This shaft turns a robot wrist's drive through a right angle and hands it to a spur gear. Take the point where the two bevel axes cross as datum. A stock mitre gear, 25 mm bore with a keyway for a 5 mm key, sits on the shaft from 23 to 46 mm; its mean tooth lies at 21.5 mm. Two ball bearings, 12 × 28 × 8, sit at 49 to 57 and 84 to 92 mm, and a spur pinion, 12 mm bore with a 4 mm keyway, at 92 to 109 mm. The mitre gear must not shift along the shaft, since its position sets the mesh. Peak torque is 12.5 N m, which puts about 600 N on the mitre teeth. It runs in grease; 400 are wanted a year.

All the steps follow one axis, so the shaft is turned from tempered 42CrMo4 bar, with gear seat and journal ground. Bending is worst in the 12 mm journal under the first bearing, at 53 mm: 600 N × 31.5 mm = 19 N m, or 111 MPa, which leaves ample room for the notch beside it.

The 25 mm seat ends in a 30 mm collar at 46 mm. The seat starts at 23.3, so the shaft stops 0.3 mm inside the gear; a washer and an M8 screw in the tapped end then pull the gear hard onto the collar. A 16 mm step between collar and first bearing touches only the inner ring. The journal runs on at one diameter under both bearings and the pinion, to 112 mm, with a circlip groove at 109 to hold the pinion. Keyseats are milled under both gears.

The model, in CadQuery:

```python
"""Bevel shaft."""

import cadquery as cq

PITCH = {8: 1.25}

CHAMFER = 0.5
RING_GRIP = 0.01
KEY_GRIP = 0.02  # keyseats P9, DIN 6885
KEY_4 = (4, 4, 12, 2.5)  # width, height, length, shaft depth
KEY_5 = (5, 3, 12, 1.9)
BEARING_BORE = 12  # 6001
CIRCLIP_12 = (11.5, 1.1)  # groove diameter, slot width
MITRE_BORE, MITRE_FRONT, MITRE_END = 25, 23, 46
JOURNAL = BEARING_BORE + RING_GRIP
MITRE_DRAW = 0.3  # a shaft ends so far inside its mitre gear, which a screw and washer draw against the shoulder
BEVEL_SHAFT = [  # steps along z from the mitre pair's apex, each (diameter, from, to)
    (MITRE_BORE + RING_GRIP, MITRE_FRONT + MITRE_DRAW, MITRE_END),
    (30, MITRE_END, 48),
    (16, 48, 49),
    (JOURNAL, 49, 112),
]
BEVEL_TAP = (BEVEL_SHAFT[0][1], 8, 19)  # z, thread diameter, thread depth
CIRCLIP_END = 3
GEAR_KEY = 10
BEVEL_GEAR_Z = 92
TUBE_KEY = 39
BEVEL_KEYS = [(KEY_5, MITRE_BORE, TUBE_KEY), (KEY_4, 12, BEVEL_GEAR_Z + GEAR_KEY)]


def drill_size(d):
    """The stock drill that goes before a tap."""
    return round(d - PITCH[d], 1)


def drilled_depth(d, depth):
    """How far the drill's full diameter goes: past the thread."""
    return depth + 2.5 * PITCH[d]


def spin(points):
    """An outline of (radius, height) turned about z."""
    return cq.Workplane("XZ").polyline(points).close().revolve(360, (0, 0), (0, 1))


def drill(z, d, depth):
    """A tapped hole up from the shaft's low end; a blind one ends in its drill's point."""
    r, core, deep = d / 2, drill_size(d) / 2, drilled_depth(d, depth)
    return spin([
        (0, z - 1),
        (r, z - 1),
        (r, z + depth),
        (core, z + depth),
        (core, z + deep),
        (0, z + deep + 0.6 * core),
    ])


def step_line(steps, edge=CHAMFER):
    """(radius, z) along steps with their edges chamfered."""
    points = []
    for k, (d, start, end) in enumerate(steps):
        below = steps[k - 1][0] if k > 0 else 0
        above = steps[k + 1][0] if k + 1 < len(steps) else 0
        c = min(edge, 0.3 * (end - start))
        points += [(d / 2 - c, start), (d / 2, start + c)] if d > below else [(d / 2, start)]
        points += [(d / 2, end - c), (d / 2 - c, end)] if d > above else [(d / 2, end)]
    return points


def turn(steps):
    return spin([(0, steps[0][1]), *step_line(steps), (0, steps[-1][2])])


def shaft_key(key, d, z):
    """The key's seat on +x."""
    width, height, length, shaft_depth = key
    seat = cq.Plane(origin=(d / 2 - shaft_depth, 0, z), xDir=(0, 0, 1), normal=(1, 0, 0))
    return cq.Workplane(seat).slot2D(length, width - KEY_GRIP).extrude(height)


def circlip_groove(z, clip=CIRCLIP_12):
    d, width = clip
    return cq.Workplane("XY", origin=(0, 0, z)).circle(d).circle(d / 2).extrude(width)


piece = turn(BEVEL_SHAFT)
for seat in BEVEL_KEYS:
    piece = piece.cut(shaft_key(*seat))
piece = piece.cut(circlip_groove(BEVEL_SHAFT[-1][2] - CIRCLIP_END))
piece = piece.cut(drill(*BEVEL_TAP))

result = piece
```
